- Carries one wheel of an indoor robot and takes its drive from a gearbox.
- Datum: gearbox face; lengths run outward along the axis, in mm.
- Gearbox output: 8 diameter, ends at 22; a flat 3 from the axis runs along its last 15. It may carry torque only.
- Two flanged ball bearings, 12 bore, 5 wide, inner rings 14.9 outside. Their outer faces lie at 10.9 and 40.1. The shaft must hold the pair together against side forces.
- Steel wheel plate, 5 thick, with a 12.2 hole; inner face at 53.8; joined for good.
- Hub cap: 12.1 bore from 59 to 61.4, held by an M6 screw on the axis that reaches in to 53.2.
- Wheel's middle plane at 60. Loads there: 86 N up, and 86 N sideways at 75 radius. Torque 4.8 N m peak.
- Sixty a year.

Bending is greatest at the outer bearing, 22.4 mm inside the wheel's plane: 86 x (22.4 + 75) = 8.4 N m. On a solid 12 mm section that is 49 MPa, so S355 is ample, and it welds well to the wheel plate.

The shaft is turned. A 12.005 mm seat is pressed into both bearings. A 14 mm shoulder stops the outer one and stays within its inner ring; a circlip groove of 11.5 mm holds the inner one. The body is 16 mm, and a 12 mm spigot takes the plate and reaches 2 mm beyond it to centre the cap.

Drive comes through a broached D-bore, 0.05 mm over the gearbox shaft, which engages 11 mm of the flat. At 4.8 N m the edge pressure is about 190 MPa. A 6 mm pilot hole runs deeper, to give the broach's chips room. The M6 thread is cut after welding, so heat can't spoil it.

CAD program (build123d, mm):

```python
"""Wheel shaft. The bored end, which takes the gearbox shaft, lies on z = 0, 8 mm outward of the gearbox face; z points outward. The seat fits F6801 bearings.

HALF_TRACK, HOUSING_IN, HOUSING_OUT, CLIP_FACE, FLANGE_FACE and SHAFT_END count from the robot's centre plane, 121 mm inward of the gearbox face.
"""

from build123d import *

HALF_TRACK = 181
RIM_T = 1.2
MOTOR_SHAFT_D = 8
MOTOR_FLAT = 3
BEARING_BORE = 12
BEARING_FLANGE_T = 1.1
SHAFT_SEAT_D = BEARING_BORE + 0.005
HOUSING_IN, HOUSING_OUT = 133, 160  # the two ends of the bearings' housing, on which their flanges lie
CLIP_GROOVE_D = 11.5
CLIP_GROOVE_W = 1.1
CLIP_FACE = HOUSING_IN - BEARING_FLANGE_T - CLIP_GROOVE_W
FLANGE_T = 5
FLANGE_FACE = HALF_TRACK - RIM_T - FLANGE_T
SHAFT_END = 129
SHAFT_D, SHOULDER_D, SHOULDER_L, SPIGOT_D = 16, 14, 2, 12
SHAFT_GROOVE = CLIP_FACE - SHAFT_END
SHAFT_SHOULDER = HOUSING_OUT + BEARING_FLANGE_T - SHAFT_END
SHAFT_NECK = FLANGE_FACE - SHAFT_END
SHAFT_L = SHAFT_NECK + FLANGE_T + 2
SHAFT_BORE_D, SHAFT_BORE_FLAT, SHAFT_BORE_L = MOTOR_SHAFT_D + 0.05, MOTOR_FLAT + 0.025, 15  # D-bore for the gearbox shaft
SHAFT_MOUTH_D, SHAFT_MOUTH_L, SHAFT_PILOT_D, SHAFT_PILOT_L, SHAFT_TAP_L, SHAFT_DRILL_L = 8.1, 3, 6, 19, 12, 16
LEAD_IN = 0.5
UNDER = (Align.CENTER, Align.CENTER, Align.MAX)


def half_section(*points):
    """A closed section of (radius, height) points, to be revolved about z."""
    with BuildSketch(Plane.XZ) as section:
        Polygon(*points, align=None)
    return section.sketch


def d_bore():
    """The section that takes the 8 mm gearbox shaft, with its flat toward -y."""
    with BuildSketch() as section:
        Circle(SHAFT_BORE_D / 2)
        with Locations((0, -SHAFT_BORE_FLAT)):
            Rectangle(SHAFT_BORE_D, SHAFT_BORE_D, align=(Align.CENTER, Align.MAX), mode=Mode.SUBTRACT)
    return section.sketch


seat, groove, shoulder, body, spigot, c = SHAFT_SEAT_D / 2, CLIP_GROOVE_D / 2, SHOULDER_D / 2, SHAFT_D / 2, SPIGOT_D / 2, LEAD_IN
with BuildPart() as shaft:
    revolve(half_section(
        (0, 0), (seat - c, 0), (seat, c), (seat, SHAFT_GROOVE), (groove, SHAFT_GROOVE), (groove, SHAFT_GROOVE + CLIP_GROOVE_W), (seat, SHAFT_GROOVE + CLIP_GROOVE_W),
        (seat, SHAFT_SHOULDER), (shoulder, SHAFT_SHOULDER), (shoulder, SHAFT_SHOULDER + SHOULDER_L), (body, SHAFT_SHOULDER + SHOULDER_L),
        (body, SHAFT_NECK), (spigot, SHAFT_NECK), (spigot, SHAFT_L - c), (spigot - c, SHAFT_L), (0, SHAFT_L)), Axis.Z)
    with Locations(-Plane.XY):  # the broach's pilot, with room for its chips, and a round mouth
        Hole(SHAFT_PILOT_D / 2, SHAFT_PILOT_L)
        CounterSinkHole(SHAFT_MOUTH_D / 2, MOTOR_SHAFT_D / 2 + c, SHAFT_MOUTH_L, 90)
    extrude(d_bore(), SHAFT_BORE_L, mode=Mode.SUBTRACT)
    with Locations((0, 0, SHAFT_L)):  # M6 for the hub cap
        Cylinder(6 / 2, SHAFT_TAP_L, align=UNDER, mode=Mode.SUBTRACT)
        Cylinder(5 / 2, SHAFT_DRILL_L, align=UNDER, mode=Mode.SUBTRACT)

result = shaft.part
```
